Two of these parts, facing each other, close round a landing leg and a skid and join them at a right angle under a spraying drone. Both tubes measure 18 mm outside; from the point where their axes cross, the skid runs on both ways and has a 3.4 mm hole square to both tubes, while the leg's end begins 9 mm up and has no hole. The leg brings 206 N in a hard landing, mud and farm chemicals get in, and with four joints on a machine the yearly need is 2,400.

At 2,400 a year a small mould pays, if one shape serves for both sides. The half is therefore symmetrical about the leg, and a second one turned over closes the joint. Glass-filled nylon is stiff enough to clamp and doesn't corrode.

The part is two half-sleeves that meet in a T. The one on the skid is 36 mm long with a 3 mm wall. The one on the leg reaches 36 mm from the crossing, so it holds 27 mm of tube, with a 2.5 mm wall.

One M3 bolt passes through the skid's hole and fixes the joint along it. The leg has no hole, so it must be gripped: two ears, 15 mm out and 30 mm up, take a bolt on each side of it. Each half stops 0.25 mm short of the middle, and the 0.5 mm gap lets the bolts squeeze the tubes before the halves touch. A raised pad, drafted 1.5°, gives the middle bolt a flat seat on the round sleeve.

The part in CadQuery (millimetres):

```python
"""Skid tee. The skid runs along X and the leg along Y."""

import math
import cadquery as cq


def tan(degrees):
    return math.tan(math.radians(degrees))


BOTH = (-1, 1)
CLEAR = {3: 3.4, 4: 4.5}
LEG_D = 18
TEE_WALL, TEE_GAP, TEE_HALF, TEE_RISE, TEE_EAR, TEE_EAR_T, TEE_PAD = 3, 0.5, 18, 36, (15, 30), 3.5, 8

DRAFT = 1.5
SKID_TEE_EARS = [(s * TEE_EAR[0], TEE_EAR[1]) for s in BOTH]
PAD_H = LEG_D / 2 + TEE_WALL + 0.5
bolts = [(0, 0, PAD_H)] + [(x, y, TEE_EAR_T) for x, y in SKID_TEE_EARS]


def sleeve_rods(skid_d, leg_d):
    """The skid's rod and the leg's rod, which starts on the skid's axis."""
    skid = cq.Workplane("YZ").circle(skid_d / 2).extrude(TEE_HALF, both=True)
    leg = cq.Workplane("XZ").circle(leg_d / 2).extrude(-TEE_RISE)
    return skid, leg


skid, leg = sleeve_rods(LEG_D + 2 * TEE_WALL, LEG_D + 0.02 + 2 * TEE_WALL - 1)
half = skid.union(leg)

for x, y, high in bolts:
    pad = cq.Solid.makeCone(TEE_PAD / 2 + high * tan(DRAFT), TEE_PAD / 2, high, cq.Vector(x, y, 0))
    half = half.union(cq.Workplane(obj=pad))

ears = (
    cq.Workplane("XY")
    .center(0, TEE_EAR[1])
    .rect(2 * TEE_EAR[0], TEE_PAD)
    .extrude(TEE_EAR_T - 0.5)
)
half = half.union(ears)

skid_bore, leg_bore = sleeve_rods(LEG_D, LEG_D + 0.02)
half = half.cut(skid_bore).cut(leg_bore)

below = (
    cq.Workplane("XY", origin=(0, 0, TEE_GAP / 2))
    .rect(6 * TEE_RISE, 6 * TEE_RISE)
    .extrude(-TEE_RISE)
)
half = half.cut(below)

bolt_holes = (
    cq.Workplane("XY")
    .pushPoints([(x, y) for x, y, high in bolts])
    .circle(CLEAR[3] / 2)
    .extrude(PAD_H + 0.5)
)
result = half.cut(bolt_holes)
```
